Datum: the wheel axis, where it crosses the gearbox's mounting face. Sizes in mm.
- Job: carries the left drive wheel of an indoor tow robot and lets it follow the floor, 2.5° up and about 2° down.
- Gearbox, on the inboard side: 60 register, four M6 screws on a 70 circle at 45°. The wheel's spindle uses the same register and screws from outboard.
- Pivot sleeve: 34 outside, 66 long, axis 225 rearward and 37 down, outer end 10 outboard.
- Upright coil spring, 40 outside: axis 120 rearward and 33 inboard, foot 23 down. A 10 rod, fixed to the chassis, runs through the spring and on past the arm.
- Loads: spring 770 N at rest, 900 N at full bump; wheel 440 N.
- Room: chassis wall 65 inboard, wheel 21 outboard.
- Dusty floors. 150 a year.

The arm has to join three things in different planes: a gearbox face, a pivot and a spring that stands 33 mm to one side. I make it from one 10 mm plate of S235, laser-cut, and fold the spring's seat out of the same plate, so no bracket has to be welded on.

The seat is 50 mm wide. At full bump 900 N acts 38 mm from the plate's middle: 34 Nm on a 50 × 10 section, about 41 MPa. A 15 mm relief on each side frees the tab for its fold, with an inside radius of 12 mm.

The rod's hole is 14 mm, because the seat tilts round a rod that stays upright. It is drilled after folding, so the bend's spread does not move it. The 60 mm register is bored, since gearbox and spindle both centre in it. At the rear the plate is coped to the sleeve with 0.2 mm to spare. Between axle and pivot the plate stays whole. A 96 × 20 mm window there would save about 0.15 kg, but it would spoil the fold: 10 mm plate is bent over a die about 80 mm wide, which bears 40 mm from the middle of the bend, and the window would start 33 mm from there and be wider than the tab with its reliefs.

CAD program (FreeCAD, mm):

```python
"""Left swing arm.

The origin is on the floor, midway between the drive wheels; x points rearward, y to the right and z up.
The brief's datum lies at (0, -235, 75). The arm is drawn for the right side and mirrored.
"""

import math
import FreeCAD as App
import Part
from FreeCAD import Vector

CLEAR = {3: 3.4, 4: 4.5, 5: 5.5, 6: 6.6, 8: 9, 10: 11}
TUB_Z = 24
TUB_T = 3
FLOOR_Z = TUB_Z + TUB_T
OUTRIGGER_X = (120, -190)
WHEEL_D = 150
AXLE_Z = WHEEL_D / 2
PIVOT_X = 225
SWING_Y = 235
SWING_T = 10
SWING_R = 46
PIVOT_BAR = 22
PIVOT_Z = FLOOR_Z + PIVOT_BAR / 2  # the pivot's shaft, 22 thick, lies on the chassis floor
SLEEVE_D = 34
SPRING_X = OUTRIGGER_X[0]
SPRING_Y = 202
SEAT_Z = 52
SEAT_HOLE = 14
GEAR_PILOT = 60
GEAR_PCD = 70
UP = Vector(0, 0, 1)
RIGHT = Vector(0, 1, 0)
REAR = Vector(1, 0, 0)


def polar(r, angle, x=0, y=0):
    return x + r * math.cos(math.radians(angle)), y + r * math.sin(math.radians(angle))


def elevation(y=0):
    """Plane of x and z; its normal is -y."""
    return App.Placement(Vector(0, y, 0), App.Rotation(REAR, 90))


def section(x=0):
    """Plane of y and z; its normal is +x."""
    return App.Placement(Vector(x, 0, 0), App.Rotation(Vector(1, 1, 1), 120))


def outline(plane, *corners):
    """A polygon; a corner is (u, v), or (u, v, radius) where it is rounded."""
    points = [Vector(c[0], c[1], 0) for c in corners]
    starts, arcs, ends = [], [], []
    for i, (corner, point) in enumerate(zip(corners, points)):
        start, end, arc = point, point, None
        if len(corner) == 3:
            radius = corner[2]
            a = (points[i - 1] - point).normalize()
            b = (points[(i + 1) % len(points)] - point).normalize()
            half = a.getAngle(b) / 2
            start = point + a * (radius / math.tan(half))
            end = point + b * (radius / math.tan(half))
            middle = point + (a + b).normalize() * (radius / math.sin(half) - radius)
            arc = Part.Arc(start, middle, end).toShape()
        starts.append(start)
        arcs.append(arc)
        ends.append(end)
    edges = []
    for arc, end, following in zip(arcs, ends, starts[1:] + starts[:1]):
        if arc:
            edges.append(arc)
        edges.append(Part.LineSegment(end, following).toShape())
    face = Part.Face(Part.Wire(edges))
    face.Placement = plane
    return face


def make_right_swing_arm():
    y, seat, bend, half, relief = SWING_Y + SWING_T, SEAT_Z - SWING_T, 12, 25, 15
    root, low, high, end = SEAT_Z + bend, AXLE_Z - SWING_R, AXLE_Z + SWING_R, PIVOT_X + 8
    tab = [(SPRING_X - half - relief, low, 20), (SPRING_X - half - relief, root + 8, 6), (SPRING_X - half, root + 8, 6), (SPRING_X - half, root)]
    plate = outline(
        elevation(y),
        (-SWING_R, low, SWING_R - 1),
        *tab,
        *[(2 * SPRING_X - x, *rest) for x, *rest in tab[::-1]],
        (PIVOT_X, low),
        (end, PIVOT_Z),
        (end, 66, 8),
        (SPRING_X + 45, high, 40),
        (-SWING_R, high, SWING_R - 1),
    ).extrude(RIGHT * -SWING_T)
    # the spring's seat, folded inward from the plate
    fold = outline(
        section(SPRING_X - half),
        (SPRING_Y - 22, seat),
        (y, seat, bend + SWING_T),
        (y, root + 2),
        (SWING_Y, root + 2),
        (SWING_Y, SEAT_Z, bend),
        (SPRING_Y - 22, SEAT_Z),
    ).extrude(REAR * (2 * half))
    arm = plate.fuse(fold).removeSplitter()

    # the plate above the seat stays whole: the die bears there when the seat is folded
    holes = [
        Part.makeCylinder((SLEEVE_D + 0.2) / 2, SWING_T, Vector(PIVOT_X, SWING_Y, PIVOT_Z), RIGHT),  # coped to the sleeve
        Part.makeCylinder(GEAR_PILOT / 2, SWING_T, Vector(0, SWING_Y, AXLE_Z), RIGHT),
        Part.makeCylinder(SEAT_HOLE / 2, SWING_T, Vector(SPRING_X, SPRING_Y, seat), UP),
    ]
    for k in range(4):
        x, z = polar(GEAR_PCD / 2, 45 + k * 90, 0, AXLE_Z)
        holes.append(Part.makeCylinder(CLEAR[6] / 2, SWING_T, Vector(x, SWING_Y, z), RIGHT))
    return arm.cut(holes).removeSplitter()


result = make_right_swing_arm().mirror(Vector(0, 0, 0), RIGHT)
Part.show(result)
```
